- Locates one end of a coil spring that presses a robot's drive wheel on the floor. Each of two springs has a seat at both ends: 4 a year.
- Spring: 42 mm outside, 3.5 mm wire, closed ends, 94 mm long as fitted.
- The two faces that the seats stand on are 102 mm apart as fitted. One is a 30 mm tube, the other the edge of a 20 mm plate.
- Each face has one M6 thread on the spring's axis.
- Force 57 to 202 N. The faces tilt against each other by 7 degrees one way and 3 the other.
- Dry, indoors, with floor dust.

Two seats share the 8 mm between the spring's length and the gap, so each flange is 4 mm thick. It is 48 mm across and carries the whole coil with 3 mm to spare all round, although the tube or plate behind it is narrower.

A spigot keeps the spring from walking off. The coil is 35 mm inside and the spigot 32, which leaves 1.5 mm all round for the tilt. At 8 mm it stands higher than two turns of wire, and a 1 mm chamfer leads the coil on.

The piece is round with one 6.6 mm bore for the M6 screw, so it is turned from bar in two set-ups. The load is only 202 N, so 6061 aluminium is ample. One shape serves both ends.

The part in FreeCAD (millimetres):

```python
"""Spring seat."""

import FreeCAD as App
import Part
from FreeCAD import Vector

SPRING = {"wire": 3.5, "od": 42, "seat_d": 48, "seat_t": 4, "spigot_h": 8}
Z = Vector(0, 0, 1)
CLEAR = {3: 3.4, 4: 4.5, 5: 5.5, 6: 6.6, 8: 9, 10: 10.5}


def chamfered(profile):
    """A lathe profile of (diameter, z) corners, closed; a third number breaks that corner. Gives (radius, 0, z)."""
    points, out = [Vector(p[0] / 2, 0, p[1]) for p in profile], []
    for k, corner in enumerate(profile):
        ends = (points[k - 1], points[(k + 1) % len(points)])
        out += [points[k] + (end - points[k]).normalize() * corner[2] for end in ends] if len(corner) > 2 else [points[k]]
    return out


def half_section(profile):
    points = chamfered(profile)
    return Part.Face(Part.makePolygon(points + [points[0]]))


SPRING_SPIGOT = SPRING["od"] - 2 * SPRING["wire"] - 3
SEAT_PROFILE = [(CLEAR[6], 0), (SPRING["seat_d"], 0, 0.5), (SPRING["seat_d"], SPRING["seat_t"], 0.5),
                (SPRING_SPIGOT, SPRING["seat_t"]),
                (SPRING_SPIGOT, SPRING["seat_t"] + SPRING["spigot_h"], 1),
                (CLEAR[6], SPRING["seat_t"] + SPRING["spigot_h"])]

result = half_section(SEAT_PROFILE).revolve(Vector(0, 0, 0), Z, 360)
Part.show(result)
```
